This is the right half of the floor and back of a ventilated guard that keeps hands off a diesel engine's hot turbochargers. Measured from the flywheel housing's face, the engine's middle plane and the bracket seat under the floor, two M10 bolts stand at 310 and 380 mm, 190 mm out; a side plate at 735 mm has a lower edge that runs level from -175 to 575 mm and then slopes up to 228 mm high at 805 mm; a top plate lies 438 mm up. Exhaust, air and oil pipes rise through the floor up to 245 mm back and 520 mm out, a pipe guard hangs from two 4.8 mm tapping screws at 269 mm, 302 and 402 mm out, the bolts carry about 25 kg (estimate) under engine vibration, and 40 are needed a year.

Floor, slope and back follow the side plate's edge, so I fold them from one sheet of 2 mm DC01 with no seams between them. A last fold turns 40 mm forward under the top plate and gives it a face to be welded to. The sheet stops 1 mm short of the middle plane, which leaves a gap to the left half.

The turbochargers need air, and hands must stay out. Slots of 30 × 8 mm at a pitch of 33 × 12 mm open about 60% of each slotted field and leave bars of 3 and 4 mm. Slots of 9 mm would open about two thirds, but behind them ISO 13857 asks for 80 mm to the hot part, and the turbine housing stands 63 mm above the nearest ones. For 8 mm, 20 mm is enough.

The floor is cut away where the pipes rise. It stays plain for the first 270 mm from the middle, because the two 11 mm bolt holes there carry the guard's weight, and plain round the two 3.8 mm pilot holes, where the tapping screws need whole metal. The cut-out alone would let a hand in: it runs to 520 mm out, the pipe guard's outer side stands at 452 mm, and through the 68 mm between them the hot turbine housing can be touched from below, 55 mm above the seat. So I ask the pipe guard's designer for a 2 mm cover over the cut-out, split to go round the pipes and leaving no gap wider than 8 mm; the engine mustn't run without it. It lies on the floor, 25 mm over the cut-out's outer edge and 35 mm over its back edge, and goes in before the side plate and the pipe guard. Four 5.5 mm holes in the floor, 535 mm out, let 4.8 mm tapping screws up into it from below, and at the back the pipe guard's two screws run on into it. It adds under 4 kg to the 25 kg on the two M10 bolts, which is little for them. Outline, slots and holes are laser-cut in one go before folding, which suits 40 a year without a punching tool.

The part in build123d (millimetres):

```python
"""Right turbo guard, on -y.

x counts from the flywheel housing's face, y from the engine's middle plane and z from the crankshaft's axis; the bracket seat lies at z = 1025.
"""

from functools import cache
from build123d import *

CLEAR = {4: 4.5, 4.8: 5.5, 5: 5.5, 6: 6.6, 8: 9, 10: 11, 12: 13.5, 16: 17.5, 20: 22, 24: 26}
PILOT = {4.8: 3.8, 6.3: 5}
TURBO_AT = (500, 1245)
GUARD_T, GUARD_HALF, GUARD_X, GUARD_Z = 2, 735, (-175, 805), (1025, 1465)
GUARD_CHIN = (575, 1253)
GUARD_NOTCH, GUARD_BORDER = (245, 520), 40
GUARD_SLOT, GUARD_GRID = (30, 8), (33, 12)  # square-ended slots
RISER_GUARD_Y = (90, 452)
RISER_GUARD_X, RISER_SCREWS = GUARD_NOTCH[0] + 2 * GUARD_T, ((20, -50), (20, -150))
COVER_SCREWS_X, COVER_SCREW_Y = (-155, -30, 95, 220), GUARD_NOTCH[1] + 15  # they hold the cut-out's cover from below
GUARD_BOLTS_X = (310, 380)
GUARD_BOLT_Y = 190
EXHAUST_Y = 400
FLANGE_D = 424
Y = Vector(0, 1, 0)
Z = Vector(0, 0, 1)
UP = (Align.CENTER, Align.CENTER, Align.MIN)
CUT = Mode.SUBTRACT


def block(xs, ys, zs, mode=Mode.ADD):
    """A box between two bounds on each axis; one number is a size about zero."""
    spans = [s if isinstance(s, tuple) else (-s / 2, s / 2) for s in (xs, ys, zs)]
    with Locations(tuple(sum(s) / 2 for s in spans)):
        Box(*(abs(b - a) for a, b in spans), mode=mode)


def rods(points, way, d, length, mode=Mode.ADD):
    """A cylinder from each point along way."""
    with Locations(*(Plane(p, z_dir=way).location for p in points)):
        Cylinder(d / 2, length, align=UP, mode=mode)


def holes(points, way, d, depth):
    rods(points, way, d, depth, CUT)


def prism(outline, plane, amount, mode=Mode.ADD, both=False):
    """Extrudes a sketch, or a list of corners, along the plane's normal."""
    with BuildSketch(plane) as sketch:
        add(Face(Wire.make_polygon(outline)) if isinstance(outline, list) else outline)
    extrude(sketch.sketch, amount=amount, dir=plane.z_dir, both=both, mode=mode)


def folded(points, t, r=None):
    """The section of a folded sheet: one face runs through the points, the metal lies to its left, r is the inside radius, or a list of them."""
    radii, points = r if isinstance(r, list) else [r or t] * len(points), [Vector(p) for p in points]
    ways = [(b - a).normalized() for a, b in zip(points, points[1:])]
    lefts = [Z.cross(w) for w in ways]
    edges = [Edge.make_line(points[k], points[k] + lefts[k] * t) for k in (0, -1)]
    for depth in (0, t):
        here = points[0] + lefts[0] * depth
        for corner, a, b, m, n, radius in zip(points[1:], ways, ways[1:], lefts, lefts[1:], radii):
            reach = radius + t if a.cross(b).Z > 0 else -radius
            centre = corner + (m + n) * (reach / (1 + m.dot(n)))
            start, middle, end = (centre + v.normalized() * (depth - reach) for v in (m, m + n, n))
            edges += [Edge.make_line(here, start), Edge.make_three_point_arc(start, middle, end)]
            here = end
        edges.append(Edge.make_line(here, points[-1] + lefts[-1] * depth))
    return Face(Wire(edges))


def slots(us, vs, size, pitch, stagger=True, keep=lambda u, v: True):
    """Rows of slots that fill the field us by vs."""
    rows, columns = (int((b - a - s) // p) + 1 for (a, b), s, p in zip((vs, us), size[::-1], pitch[::-1]))
    found = []
    for row in range(rows):
        count, v = columns - (stagger and row % 2), sum(vs) / 2 + (row - (rows - 1) / 2) * pitch[1]
        found += [(sum(us) / 2 + (k - (count - 1) / 2) * pitch[0], v) for k in range(count)]
    return [Face.make_rect(*size, Plane((u, v, 0))) for u, v in found if keep(u, v)]


def pierce(faces, plane, depth):
    """Punches the faces through whatever lies within depth of the plane."""
    add([Solid.extrude(plane.offset(-depth) * face, plane.z_dir * 2 * depth) for face in faces], mode=CUT)


def guard_outline():
    (front, rear), (low, high), (chin_x, chin_z) = GUARD_X, GUARD_Z, GUARD_CHIN
    return [(front, low), (chin_x, low), (rear, chin_z), (rear, high), (front, high)]


def riser_screws(side):
    return [(RISER_GUARD_X + x, side * (RISER_GUARD_Y[1] + y), GUARD_Z[0]) for x, y in RISER_SCREWS]


def guard_wrap(window):
    """The half on +y: floor, chin and back from one slotted sheet, with a flange under the top."""
    (front, rear), (low, high), (chin_x, chin_z) = GUARD_X, GUARD_Z, GUARD_CHIN
    edge, across = GUARD_BORDER, (GUARD_BORDER, GUARD_HALF - GUARD_BORDER)
    chin, gap = Vector(rear - chin_x, 0, chin_z - low), FLANGE_D / 2 + 8
    beside = lambda u, v: not window or abs(u - EXHAUST_Y) > gap + edge
    off_notch = lambda u, v: u > GUARD_NOTCH[1] + edge or v > GUARD_NOTCH[0] + edge
    with BuildPart() as part:
        prism(folded([*guard_outline()[:3], (rear, high - GUARD_T), (rear - edge, high - GUARD_T)], GUARD_T), Plane.XZ.offset(-1), 1 - GUARD_HALF)
        block((front, GUARD_NOTCH[0]), (0, GUARD_NOTCH[1]), (low, low + GUARD_T), CUT)
        holes([(x, GUARD_BOLT_Y, low) for x in GUARD_BOLTS_X], Z, CLEAR[10], GUARD_T)
        holes(riser_screws(1), Z, PILOT[4.8], GUARD_T)
        holes([(x, COVER_SCREW_Y, low) for x in COVER_SCREWS_X], Z, CLEAR[4.8], GUARD_T)
        if window:
            block((chin_x - 10, rear), (EXHAUST_Y - gap, EXHAUST_Y + gap), (low, TURBO_AT[1] + gap), CUT)
        pierce(slots(across, (edge, chin.length - edge), GUARD_SLOT, GUARD_GRID, keep=beside), Plane((chin_x, 0, low), Y, Y.cross(chin)), 3)
        pierce(slots(across, (chin_z + 25, high - 25), GUARD_SLOT, GUARD_GRID, keep=beside), Plane.YZ.offset(rear), 3)
        pierce(slots((270, across[1]), (front + edge, chin_x - 25), GUARD_SLOT, GUARD_GRID, keep=off_notch), Plane((0, 0, low), Y, -Z), 3)
    return part.part


@cache
def make_right_turbo_guard():
    return guard_wrap(False).mirror(Plane.XZ)


result = make_right_turbo_guard()
```
